Inside a relay socket, current has to pass from a wire terminal to the fork that grips a plug pin. The screw's axis is the origin, +y points to the wire entry, sizes in mm.

- Terminal: M3.5 screw, 0.8 N m, clamping a wire on each side of it; nut below, 7.6 (x) x 7.2 (y). A ledge of the housing covers the nut's front from y 2.9.
- Fork: axis at (1.97, -10.86), its plane at 106.4° from +x. Its tang, 2.4 x 0.8, is riveted over underneath; its shoulders are 4.5 wide.
- Room: pocket 7.8 wide, back to y -3.7; next a way 2.8 wide from the screw towards (1.4, -8.9), to y -5.2; then walls at x -0.6 and x 4.0.
- A second terminal is the mirror image in x, and one part should serve both.
- 10 A continuous, dry air at 40 °C.
- 600,000 a year.

One part can serve two mirrored terminals if it is flat and has no upper side: turned over, it fits the other place. So it is blanked from 1 mm sheet with no bends, then nickel plated.

The fork does the springing, which leaves this part free to be brass C260, a better conductor than spring bronze. The band is 2.6 mm wide and about 11 mm long. Its resistance is 6.2 x 10⁻⁵ ohm mm x 11 / 2.6 = 0.26 milliohm, so 10 A makes only 0.03 W.

The pad is as wide as the nut, 7.6 mm, which puts metal under both wires. It stops 2.8 mm in front of the screw, just short of the housing's ledge. The 3.6 mm hole clears the screw, so the thread pulls on the nut alone.

At the fork the band grows into a rounded end, 4.7 x 3 mm, around a slot of 2.45 x 0.85 mm. That leaves 1.1 mm of brass on each side of the tang and a seat for the shoulders.

The model, in FreeCAD:

```python
"""Strap A."""

from math import cos, radians, sin

import FreeCAD as App
import Part
from FreeCAD import Vector

PLAY = 0.2
PINS = range(1, 12)
PIN_R = 19.05 / 2
HALF_L = 25.5
BAY_PITCH = 9.3
SCREW_IN = 5.5
SCREWS = {1: Vector(-0.5 * BAY_PITCH, HALF_L - SCREW_IN, 0)}
STRAP_T, STRAP_W, STRAP_END, PAD_FRONT = 1, 2.6, 3, 2.8
FORK_T = 0.8
FORK_HALF = 2.25
FORK_TANG = 2.4
NUT_W = 7.6
NUT_L = 7.2
NUT_R = 1
SCREW_D = 3.5

UP = Vector(0, 0, 1)


def pin_angle(n):
    return 90 + (n - 0.5) * 360 / len(PINS)


def pin_at(n, r=PIN_R):
    return Vector(r * cos(radians(pin_angle(n))), r * sin(radians(pin_angle(n))), 0)


def slot(a, b, width):
    """A bar with round ends centred on a and b."""
    along = (b - a).normalize() * (width / 2)
    side = UP.cross(along)
    outline = Part.Wire([
        Part.LineSegment(a - side, b - side).toShape(),
        Part.Arc(b - side, b + along, b + side).toShape(),
        Part.LineSegment(b + side, a + side).toShape(),
        Part.Arc(a + side, a - along, a - side).toShape(),
    ])
    bar = Part.Face(outline).extrude(Vector(0, 0, STRAP_T))
    return bar.translated(Vector(0, 0, -STRAP_T / 2))


def track(points, width):
    """A band with round ends along the points."""
    return [slot(a, b, width) for a, b in zip(points, points[1:])]


def strap_way(n):
    return [pin_at(n), pin_at(n, PIN_R + 2), SCREWS[n]]


def make_strap(n):
    """Joins screw n, at the origin, to the receptacle of pin n"""
    screw = SCREWS[n]
    pad = Part.makeBox(NUT_W, NUT_L / 2 + PAD_FRONT, STRAP_T,
                       screw + Vector(-NUT_W / 2, -NUT_L / 2, -STRAP_T / 2))
    corners = [e for e in pad.Edges if e.BoundBox.ZLength > STRAP_T / 2]
    pad = pad.makeFillet(NUT_R, corners)

    reach = (2 * FORK_HALF + PLAY - STRAP_END) / 2
    end = slot(pin_at(n, PIN_R - reach), pin_at(n, PIN_R + reach), STRAP_END)
    body = pad.multiFuse(track(strap_way(n), STRAP_W) + [end])

    hole = Part.makeCylinder(SCREW_D / 2 + 0.05, 2 * STRAP_T, screw - UP * STRAP_T)
    tang_l, tang_w = FORK_TANG + 0.05, FORK_T + 0.05
    tang = Part.makeBox(tang_l, tang_w, 2 * STRAP_T, Vector(-tang_l / 2, -tang_w / 2, -STRAP_T))
    tang.rotate(Vector(0, 0, 0), UP, pin_angle(n))
    tang.translate(pin_at(n))

    strap = body.cut(hole).cut(tang).removeSplitter()
    return strap.translated(screw * -1)


result = make_strap(1)
Part.show(result)
```
